Fingers must be kept out of the gears under a robot's shoulder plate. Take the shaft's axis and the plate's underside as datum. A toothed segment of 31 mm radius sweeps from 122° to 238°, and 10 mm beyond either ray, down to z = −16; its 19 mm boss goes on to −35. A pinion at x = −40 has a tip radius of 11 mm, and its clutch reaches z = −25.5. Two limit switches, 19.8 × 10.2 × 6.4 mm, lie against the plate, centred at (0.7, ±29.3), their long sides along 122° (y above 0) and 58°. The plate has M3 threads at (−34, ±24). Stay above z = −40 and behind y = −46. The gears are greased; ten guards are needed a year.

The room to enclose is a fan joined to a round pot, with two slanted notches. For ten a year I print it in PA12, where such a shape costs no tool, and grease does no harm.

The inside follows the moving parts at 1.5 mm, and walls and floor are 1.5 mm thick. Under the segment the guard is only 19 mm deep; round the pinion's clutch it drops to 28.5 mm. A single deep box would be simpler to draw, but bulkier.

The boss has to come out below, so the floor has a 21 mm hole: a gap of 1 mm all round, too narrow for a finger. The notches are 1 mm larger than the switches on each side, and the switches themselves fill them. Two lugs, 9 mm wide and 2.5 thick, take M3 screws from below.

The model, in build123d:

```python
"""Shoulder guard. It hangs under the deck and shuts in sector, pinion and clutch; the limit switches fill its two notches."""

import math
from build123d import *

def sin(angle):
    return math.sin(math.radians(angle))


def cos(angle):
    return math.cos(math.radians(angle))


SHOULDER_RANGE = 60
ANGLE_WALL = 2
DECK_Z = 338
PLATE_T = 4
DECK_TOP = DECK_Z + ANGLE_WALL + PLATE_T
SECTOR_TEETH = 60
PINION_TEETH = 20
SPUR_MODULE = 1
SPUR_CENTRES = (SECTOR_TEETH + PINION_TEETH) * SPUR_MODULE / 2
SECTOR_Z = 324
SECTOR_HUB = 20
SECTOR_MID = 210
SECTOR_HALF = 28
SECTOR_BOSS = 19
PINION_Z = 323.5
PINION_HUB_Z = (-9, 14)
SWITCH_REACH = 24.5
SWITCH_PRESS = 0.55
SWITCH_L = 19.8  # case length
SWITCH_H = 10.2  # case height
SWITCH_T = 6.4  # case thickness
SWITCH_BELOW = 2.9  # mounting holes above the case's foot
SWITCH_FREE = 8.9  # actuator's top at rest, above the holes
GUARD_WALL, GUARD_GAP, GUARD_LUG, GUARD_LUG_T, GUARD_SCREWS = 1.5, 1.5, 9, 2.5, [(-34, y) for y in (-24, 24)]
DOWN = (Align.CENTER, Align.CENTER, Align.MAX)
CLEAR = {2: 2.4, 2.5: 2.9, 3: 3.4, 4: 4.5, 5: 5.5}
OVER = Rot(180, 0, 0)


def belted(circles):
    """A face round circles (x, y, radius) that are listed anticlockwise; a radius may be 0, or negative for a hollow."""
    runs = []
    for (x0, y0, r0), (x1, y1, r1) in zip(circles, circles[1:] + circles[:1]):
        a = math.degrees(math.atan2(y1 - y0, x1 - x0) - math.acos((r0 - r1) / math.hypot(x1 - x0, y1 - y0)))
        runs.append((a, (x0 + r0 * cos(a), y0 + r0 * sin(a)), (x1 + r1 * cos(a), y1 + r1 * sin(a))))
    edges = []
    for (x, y, r), before, after in zip(circles, runs[-1:] + runs, runs):
        mid = before[0] + ((after[0] - before[0]) % 360 - 360 * (r < 0)) / 2
        edges += [Edge.make_three_point_arc(before[2], (x + r * cos(mid), y + r * sin(mid)), after[1])] if r else []
        edges.append(Edge.make_line(*after[1:]))
    return Face(Wire(edges))


def drill(d, places, depth=60):
    with Locations(*places):
        Cylinder(d / 2, depth, align=DOWN, mode=Mode.SUBTRACT)


def switch_places():
    """The two limit switches under the deck; a flank of the sector presses each plunger in at an end of the range."""
    a = SECTOR_MID + SECTOR_HALF
    back = Rot(0, 0, a) * Pos(SWITCH_REACH, SECTOR_HUB / 2 + SWITCH_FREE - SWITCH_PRESS) * OVER
    fore = Rot(0, 0, SECTOR_MID - SECTOR_HALF - SHOULDER_RANGE) * Pos(SWITCH_REACH, -SECTOR_HUB / 2 - SWITCH_FREE + SWITCH_PRESS)
    return [Pos(0, 0, DECK_TOP - PLATE_T) * back, Pos(0, 0, DECK_TOP - PLATE_T - SWITCH_T) * fore]


def sector_outline(gap=0, swing=0):
    """What is kept of the wheel: the hub, and two flanks that run out from it. With a gap and a swing, the room that it needs."""
    r, far, mid = SECTOR_HUB / 2 + gap, SECTOR_TEETH * SPUR_MODULE / 2 + 8 + gap, SECTOR_MID - swing / 2
    ends = [(far * cos(a) - s * r * sin(a), far * sin(a) + s * r * cos(a), 0) for s in (-1, 1) for a in [mid + s * (SECTOR_HALF + swing / 2)]]
    return belted([(0, 0, r), ends[0], (1.3 * far * cos(mid), 1.3 * far * sin(mid), 0), ends[1]])


top, tip = DECK_TOP - PLATE_T, lambda teeth: (teeth / 2 + 1) * SPUR_MODULE
with BuildPart() as guard:
    extrude(belted([(*p, GUARD_LUG / 2) for p in GUARD_SCREWS]), -GUARD_LUG_T)
    for gap, mode in ((GUARD_GAP + GUARD_WALL, Mode.ADD), (GUARD_GAP, Mode.SUBTRACT)):
        with BuildSketch():
            add(sector_outline(gap, SHOULDER_RANGE))
            Circle(tip(SECTOR_TEETH) + gap, mode=Mode.INTERSECT)
        extrude(amount=SECTOR_Z - top - gap, mode=mode)
        with Locations((-SPUR_CENTRES, 0)):
            Cylinder(tip(PINION_TEETH) + gap, top - PINION_Z - PINION_HUB_Z[0] + gap, align=DOWN, mode=mode)
    with Locations(*[Pos(0, 0, -top) * place * Pos(0, SWITCH_H / 2 - SWITCH_BELOW, SWITCH_T / 2) for place in switch_places()]):
        Box(SWITCH_L + 2, SWITCH_H + 2, SWITCH_T + 2, mode=Mode.SUBTRACT)
    drill(SECTOR_BOSS + 2, [(0, 0, 0)])
    drill(CLEAR[3], GUARD_SCREWS)

result = guard.part
```
